This wall closes the back of a robot arm's turret and ties its two sides together. Datum: the turret's middle plane (y, left positive) and the floor's top (z).

The side walls are 3 mm thick with inner faces at y ±23.2. Each has two slots 3.2 wide and 4.6 high, with middles at z -0.8 and 13.8, and a 3.2 mm hole for an M3 screw at z 6.5. An upright in the turret pushes a tab, 3 thick and 10 high, through the wall at y 2.1, z 6.5.

A push rod between y 10.6 and 13.6 dips to z 14 at the end of its travel. On each side a flat servo lead, 1.1 x 3.3 mm on edge, has to leave at y ±17.6, clear of the rod.

The side walls carry servos that twist with up to 0.18 N m. Dry rooms; taken apart ten times a year; 200 needed yearly.

I make the wall from 3 mm MDF to suit the slots, cut by laser. It is 46.4 mm between the sides and 19 mm high, with two 4.4 mm tabs at each end, 52.4 mm over the tabs. Tabs at top and bottom, 14.6 mm apart, resist the servos' twist better than one in the middle.

Between them each end has a channel for the M3 screw and a pocket for its nut, because a thread cut in the edge of MDF would split it. The nut can be replaced when the turret is rebuilt.

The top edge has three notches. The one for the push rod is 4.6 mm wide and 2.5 mm deep, 0.5 mm below the rod's lowest point; at full height the wall would be struck. The two for the leads are 2.2 mm wide and 4 mm deep, at y ±17.6, with 2.1 mm of board between lead and rod notch. A slot of 3.2 x 10.2 mm takes the upright's tab.

CAD program (CadQuery, mm):

```python
"""Rear wall, drawn flat about its own middle, which is 6.5 above the floor's top.

x runs left (the brief's y), y runs up (the brief's z, less 6.5), and z runs ahead from the rear face.
"""

import cadquery as cq

T = 3  # each batch is gauged, 3 to 3.2; slots and lanes follow it
TAB_PLAY = 0.2
SLOT = T + TAB_PLAY  # takes a tab of the board
LEAD_IN = 0.5  # on the corners of every tab
PLAY = 0.2  # on each side of a link, set by easing its pivot screw
LANE = T + PLAY
WIDE_LANE = T + 2 * PLAY  # where one frame straddles another, so that a board 0.2 thicker still runs free
CLEAR = 3.2  # M3 clearance
NUT_FLATS, NUT_H = 5.5, 2.4  # ISO 4032 M3
NUT_SEAT = 1.8  # from a shoulder to its captive nut
NUT_POINT = 0.6  # a nick in each end of a nut's pocket, between the lands that hold its flats
T_SLOT_DEPTH = 5.8
SERVO_EAR_T = 2.5
SERVO_UP = 7.2
SERVO_TOP = SERVO_UP + 4.3
HORN_SEAT = SERVO_TOP + 3.4  # underside of the horn's arm
WALL_IN = 23.2
WALL_OUT = WALL_IN + T
CROSS_H = 19
CROSS_TAB = 4.4
ROD_RELIEF = (4.6, 2.5)  # in the rear wall's top edge, under the push rod
LEAD_GUIDE, LEAD_GUIDE_Y = (2.2, 4), 17.6  # notches in that edge, which hold the side leads out of the rod's way
SUPPORT_TAB = 10
SERVO_OUT = WALL_OUT + SERVO_EAR_T
CRANK_LANE = SERVO_OUT - HORN_SEAT
PUSH_ROD_LANE = CRANK_LANE - LANE
LEFT_FORE_LANE = PUSH_ROD_LANE - LANE
LEFT_UPPER_LANE = LEFT_FORE_LANE - WIDE_LANE
SUPPORT_LANE = LEFT_UPPER_LANE - WIDE_LANE


def tabs(length, width):
    """A bar whose ends are tabs, with a lead-in on each corner."""
    return cq.Workplane("XY").rect(length, width).extrude(T).edges("|Z").chamfer(LEAD_IN)


def t_slot():
    """Channel and nut pocket for an M3 screw, from a shoulder on x = 0 toward +x."""
    length, width = NUT_H + TAB_PLAY, NUT_FLATS + TAB_PLAY
    middle = NUT_SEAT + length / 2
    return (
        cq.Workplane("XY")
        .rect(2 * T_SLOT_DEPTH, CLEAR)
        .extrude(T)
        .pushPoints([(middle, 0)])
        .rect(length, width)
        .extrude(T)
        .pushPoints([(middle, -width / 2), (middle, width / 2)])
        .polygon(4, 2 * NUT_POINT)
        .extrude(T)
    )


def cross_wall():
    bar = tabs(2 * WALL_OUT, CROSS_TAB)
    tab_y = (CROSS_H - CROSS_TAB) / 2
    slot = t_slot().translate((-WALL_IN, 0, 0))
    return (
        cq.Workplane("XY")
        .rect(2 * WALL_IN, CROSS_H)
        .extrude(T)
        .union(bar.translate((0, -tab_y, 0)))
        .union(bar.translate((0, tab_y, 0)))
        .cut(slot)
        .cut(slot.rotate((0, 0, 0), (0, 0, 1), 180))
        .pushPoints([(SUPPORT_LANE + T / 2, 0)])
        .rect(SLOT, SUPPORT_TAB + TAB_PLAY)
        .cutBlind(T)
    )


# the notches are centred on the top edge, so half of each rectangle is in the wall
result = (
    cross_wall()
    .pushPoints([(PUSH_ROD_LANE + T / 2, CROSS_H / 2)])
    .rect(ROD_RELIEF[0], 2 * ROD_RELIEF[1])
    .cutBlind(T)
    .pushPoints([(-LEAD_GUIDE_Y, CROSS_H / 2), (LEAD_GUIDE_Y, CROSS_H / 2)])
    .rect(LEAD_GUIDE[0], 2 * LEAD_GUIDE[1])
    .cutBlind(T)
)
```
